- Carries the figure rings of a pipette's counter, built up outside the handle, then laid in.
- Datum: spindle axis; Z from the handle's lower end; X toward the front.
- Handle trough: 17.1 mm wide, front radius 10.2 mm, cross walls at Z 28.3 and 61.7, the lower slotted 9.7 mm wide from behind. Cover tongues stand at X -8.8 behind.
- Three acetal rings, bore 10.4, outside 14.9, stacked from Z 30.9 at 6 mm pitch, turn freely and dry. A fourth at Z 48.9 has a 10.4 mm recess, 2.9 deep, in its underside.
- Upper plate: underside at Z 59.6, 2 mm thick, with 1.56 mm holes at X -6.9, Y ±6.6, and a blind seat for the pinion pin, 3.2 mm deep from the underside, in a boss that stands 2 mm above the plate.
- Pinion pin: 1.5 x 35 mm, at X -9.8.
- An 8 mm spindle turns and slides through; the 9.24 mm piston below it, on the same axis, rises to Z 29.5.
- A click spring's foot needs backing at X -8.2, Y ±6.6, Z 55.9 to 59.5.

One moulding gives the rings, the pin and the upper plate a common datum. It is PA6, which runs dry against the rings.

A 2 mm plate fits the trough with 0.1 mm at the front and sides. From it rises a 10.2 mm hub, 21 mm long, ending 2.5 mm inside the fourth ring. The hub has no draft, so all rings have the same 0.1 mm of clearance a side; two slides form it. A raised ring, 0.4 mm high, carries the lowest figure ring.

The bore is 8.3 mm at the hub's top, where it guides the spindle. It widens downward with its draft and ends in a funnel that clears the piston and leads the spindle in.

Two pillars, 2.8 mm at the foot, set the distance to the upper plate and back the click spring, whose foot has up to 0.2 mm of play before it bears on them. Their 1.6 mm pegs press into its holes. The pin stands in a blind seat 3.2 mm deep, so it can't drop through. The seat's boss reaches 2 mm below the plate, into the cross wall's slot.

The model, in build123d:

```python
"""Counter frame. A plate with its upper face at z = 0, which is Z 30.4 from the handle's lower end, a hub for the rings, and two pillars that set their end play."""

from math import radians, tan
from build123d import *

DRAFT = 0.6
LEAN = tan(radians(DRAFT))
PLAY = 0.2
ON_BASE = (Align.CENTER, Align.CENTER, Align.MIN)
SEAM_X = -10
BAY_R = 10.2
BAY_HALF = 8.55
TONGUE_IN = 1.2
RING_Z = 30.9
RING_PITCH = 6
RING_R = 7.45
RING_GAP = 0.1
MODULE = 0.7
RING_GEAR, PINION = (20, -0.2, 6.1, RING_R + PLAY / 2), (8, 0.2, 2.1, 3.5)  # teeth, shift, root and tip radius
AXLE_BORE = 1.52
BLOCK_T = 2
EYE_R = 2.2
AXLE_SEAT, AXLE_BOSS_D, AXLE_BOSS_H = 3.2, 3.6, 4  # blind seats; the longest pin has room, the shortest stays 2 deep in both
HUB_D, HUB_BORE, HUB_IN, THRUST_D, THRUST_H = 10.2, 8.3, 2.5, 12, 0.4
PILLAR_X = -6.9
PILLAR_Y = 6.6
PILLAR_D = 2.8
PEG_D = 1.6
STAR_W = 3.8
STAR_STEP = 0.9
AXLE_X = -MODULE * (RING_GEAR[0] + PINION[0]) / 2
RING_H = RING_PITCH - RING_GAP
UNITS_Z = RING_Z + 3 * RING_PITCH
COUNTER_Z, COUNTER_TOP = RING_Z - RING_GAP - THRUST_H, UNITS_Z + RING_H + STAR_STEP + STAR_W + RING_GAP
EDGE_BREAK = 0.3


def outline(*points, plane=Plane.XZ):
    """A closed outline, by default in the plane through the spindle axis and X."""
    with BuildSketch(plane) as sketch:
        with BuildLine():
            Polyline(*points, close=True)
        make_face()
    return sketch.sketch


def bay_section(z, inset=0.0, back=SEAM_X - 1):
    """The trough that holds the mechanism, open toward the back."""
    r, half = BAY_R - inset, BAY_HALF - inset
    corner_x = (r**2 - half**2) ** 0.5
    mouth = half + (corner_x - back) * LEAN
    with BuildSketch(Plane.XY.offset(z)) as sketch:
        with BuildLine():
            ThreePointArc((corner_x, -half), (r, 0), (corner_x, half))
            Polyline((corner_x, half), (back, mouth), (back, -mouth), (corner_x, -half))
        make_face()
    return sketch.sketch


def block_section():
    with BuildSketch() as sketch:
        add(bay_section(0, PLAY / 2, SEAM_X + TONGUE_IN + PLAY))
        with Locations((AXLE_X, 0)):
            Circle(EYE_R)
    return sketch.sketch


hub, span = UNITS_Z + HUB_IN - COUNTER_Z, COUNTER_TOP - COUNTER_Z
with BuildPart() as frame:
    extrude(block_section(), -BLOCK_T)
    Cylinder(THRUST_D / 2, THRUST_H, align=ON_BASE)
    Cylinder(HUB_D / 2, hub, align=ON_BASE)
    chamfer(frame.edges().sort_by(Axis.Z)[-1], EDGE_BREAK)
    # The bore guides the spindle, and its funnel leads spindle and piston in
    revolve(outline((0, -BLOCK_T), (HUB_D / 2, -BLOCK_T), (HUB_BORE / 2 + hub * LEAN, 0), (HUB_BORE / 2, hub), (0, hub)), mode=Mode.SUBTRACT)
    with Locations((PILLAR_X, PILLAR_Y), (PILLAR_X, -PILLAR_Y)):
        Cone(PILLAR_D / 2, PILLAR_D / 2 - span * LEAN, span, align=ON_BASE)
        Cylinder(PEG_D / 2, span + BLOCK_T - PLAY, align=ON_BASE)
    chamfer(frame.edges().group_by(Axis.Z)[-1], PLAY)
    with Locations((AXLE_X, 0)):
        Cylinder(AXLE_BOSS_D / 2, AXLE_BOSS_H, align=(Align.CENTER, Align.CENTER, Align.MAX))
        Hole(AXLE_BORE / 2, AXLE_SEAT)

result = frame.part
```
